- Rotating housing of a gearless wheel motor. It joins tyre, magnets and inner bearing.
- Datum: the tyre's inner side face; z runs outward along the axle; mm.
- Tyre: rubber, bonded on, 140 outside, z 0 to 40.
- Bearing 6003 (17 × 35 × 10): z −4 to 6; it locates the wheel.
- Magnet ring: magnets on their own steel back, which carries the flux; 99.94 outside, z 9 to 31, glued in. It runs 0.5 clear of a fixed stator.
- Encoder ring: bore 44.2, outside 52, lying on z 3.5, concentric with the bearing.
- End cover: on z 37, with a 99.96 spigot and four M4 screws on a 113 circle.
- A fixed carrier begins at z −15.
- Loads: 400 N radial at z 20, and 10 N m.
- Wet floors, dust. 4,000 a year.

At 4,000 a year a die casting in A380 pays, with only the fitted faces machined. The wall round the magnets is 3.4 to 4 mm and the floor 3.5 mm. The outside leans about 1.6 degrees for release, under the rubber.

Runout between bearing and magnets comes straight off the 0.5 mm air gap. So the bearing seat, the 100 mm magnet bore and the cover's face all open outward and are turned in one chucking. The bearing seat is 34.98 mm, a press fit, and ends in a 2.5 mm lip that stops the outer ring.

The outside of the bearing boss, 44.04 mm, centres the encoder ring. It is straight, and turned in the same chucking as the bearing seat. A cast face would need draft, down to 43.96 mm, could vary by more than the ring's 0.16 mm of play and would not be true to the turned seat. A step at z 9 sets the depth of the magnets. The M4 threads need metal outside the magnet bore, so the open end has a flange of 122 mm, 5 mm thick.

CAD program (FreeCAD, mm):

```python
"""Hub drum."""

import FreeCAD as App
import Part
from FreeCAD import Vector
from math import cos, radians, sin

HUB_R = 54
HUB_BORE_R = 50
HUB_FLANGE_R = 61
HUB_FLANGE_Z = 32
HUB_LEN = 37
HUB_END = 3.5
COVER_SCREW_R, COVER_SCREW_ANGLES = 56.5, (45, 135, 225, 315)
INNER_BEARING = (17, 22.8, 35, 10)
INNER_BEARING_Z = -4
STACK_Z = 9
INNER_SEAT = 34.98
ENCODER_RING = (44.2, 52, 2)


def turned(profile):
    """A body of revolution about z from (r, z) points."""
    points = [Vector(r, 0, z) for r, z in profile]
    face = Part.Face(Part.makePolygon(points + points[:1]))
    return face.revolve(Vector(0, 0, 0), Vector(0, 0, 1), 360)


def bore(point, d, depth):
    """A hole from the point down along z."""
    return Part.makeCylinder(d / 2, depth, point, Vector(0, 0, -1))


def flange_root():
    return [(HUB_R, HUB_FLANGE_Z - 0.8), (HUB_R + 0.8, HUB_FLANGE_Z)]


def hub_profile():
    """(r, z) of the finished drum; the faces that stay as cast have their draft. The bearing's boss is turned straight outside, and centres the encoder ring."""
    seat, lip, spigot = INNER_SEAT / 2, INNER_BEARING_Z - 2.5, ENCODER_RING[0] / 2 - 0.08
    top = INNER_BEARING_Z + INNER_BEARING[3]
    return [(14, lip), (21, lip), (21.5, -1), (22.5, 0), (HUB_R - 2.8, 0), (HUB_R - 0.8, 2), *flange_root(), (HUB_FLANGE_R - 0.2, HUB_FLANGE_Z), (HUB_FLANGE_R, HUB_LEN),
        (HUB_BORE_R + 0.5, HUB_LEN), (HUB_BORE_R, HUB_LEN - 0.5), (HUB_BORE_R, STACK_Z), (HUB_BORE_R - 1, STACK_Z), (HUB_BORE_R - 1.3, HUB_END + 1),
        (HUB_BORE_R - 2.3, HUB_END),
        (spigot, HUB_END), (spigot, top - 0.5), (spigot - 0.5, top), (seat + 0.5, top), (seat, top - 0.5), (seat, INNER_BEARING_Z), (14, INNER_BEARING_Z)]


COVER_SCREWS = [(COVER_SCREW_R * cos(radians(a)), COVER_SCREW_R * sin(radians(a))) for a in COVER_SCREW_ANGLES]

part = turned(hub_profile())
part = part.cut([bore(Vector(x, y, HUB_LEN), 4, HUB_LEN - HUB_FLANGE_Z) for x, y in COVER_SCREWS])

result = part
Part.show(result)
```
